- Rear cover of a cylinder that holds strong compression springs.
- Datum: the cylinder's rear face. It has a recess 185 mm across and 5 mm deep, and six M6 threads, 11 mm deep, on a 198 mm circle.
- In service a rod holds the springs' plate clear of the cover, so the cover is unloaded.
- During assembly, three long M12 screws through the cover push a spring plate inward, with 5 kN in all. They must meet the plate between 62 and 89 mm from the axis. Once they are out, M12 x 12 set screws close their holes.
- At one end of the stroke, a 20 mm rod end with a nut 35 mm across comes 19 mm out past the datum. During assembly, until the rod's far end is pinned, it stands 24 mm out.
- The cylinder must breathe, but keep out dust and splashes.
- Needed each year: 300.

The assembly screws and the rod end settle this shape. It is a shallow dome, sand cast in A356 and supplied in temper T6.

Three bosses inside the dome carry M12 threads on a 144 mm circle, where the screws meet the flat of the plate. Each thread is 23.5 mm long, about two diameters, for 1.7 kN a screw in aluminium. They lie midway between the cover screws.

A 44 mm opening in the middle takes a vented plug. It also gives the rod end 8 mm of room in service, and 3 mm before the rod is pinned; a closed dome of this depth would then be 4 mm in its way.

A spigot of 184.9 x 4 mm centres the cap without touching the recess's floor. The M6 heads are sunk 11 mm, so M6 x 20 screws reach 9 mm into the cylinder.

The part in CadQuery (millimetres):

```python
"""Barrel cap."""

import cadquery as cq

LEAD_IN = 0.5

BARREL_BORE = 182
SPIGOT_R = (BARREL_BORE + 2.9) / 2
CAP_BOLTS_PCD = 198
CAP_SKIN = [(0, -4), (SPIGOT_R - LEAD_IN, -4), (SPIGOT_R, -4 + LEAD_IN), (SPIGOT_R, 0), (108.75, 0), (108, 21, 7), (84, 25, 60), (19, 30), (0, 30)]
CAP_ROOM = [(0, -35), (81, -35), (83, -7), (79, 16, 10), (20, 20), (0, 20)]
CAP_VENT = [(0, 17), (22, 17), (22, 27 - LEAD_IN), (22 + LEAD_IN, 27), (25, 27), (25, 36), (0, 36)]
JACK_PCD = 144  # three screws push the spring plate in, to pin the rod's far end or to free it
JACK_BOSS_D = 26
JACK_BOSS = [(0, 2), (JACK_BOSS_D / 2, 2, 2), (JACK_BOSS_D / 2 + 1, 25.5), (0, 25.5)]


def outline(points):
    """A face through corners (x, y) or (x, y, radius)."""
    spots = [p[:2] for p in points]
    sketch = cq.Sketch().polygon([*spots, spots[0]])
    for x, y, radius in [p for p in points if len(p) > 2]:
        sketch = sketch.vertices(cq.selectors.NearestToPointSelector((x, y, 0))).fillet(radius).reset()
    return sketch


def spin(profile):
    """Revolves a profile about z."""
    return cq.Workplane("XZ").placeSketch(outline(profile)).revolve(360, (0, 0, 0), (0, 1, 0))


room = spin(CAP_ROOM)
boss = spin(JACK_BOSS).translate((JACK_PCD / 2, 0, 0))
for angle in (0, 120, 240):
    room = room.cut(boss.rotate((0, 0, 0), (0, 0, 1), angle))

cap = spin(CAP_SKIN).cut(room).cut(spin(CAP_VENT))
cap = (
    cap.copyWorkplane(cq.Workplane("XY", origin=(0, 0, 25)))
    .polarArray(CAP_BOLTS_PCD / 2, 30, 360, 6)
    .cboreHole(6.6, 11, 14)
)
cap = (
    cap.copyWorkplane(cq.Workplane("XY", origin=(0, 0, 30)))
    .polarArray(JACK_PCD / 2, 0, 360, 3)
    .hole(12)
)

result = cap
```
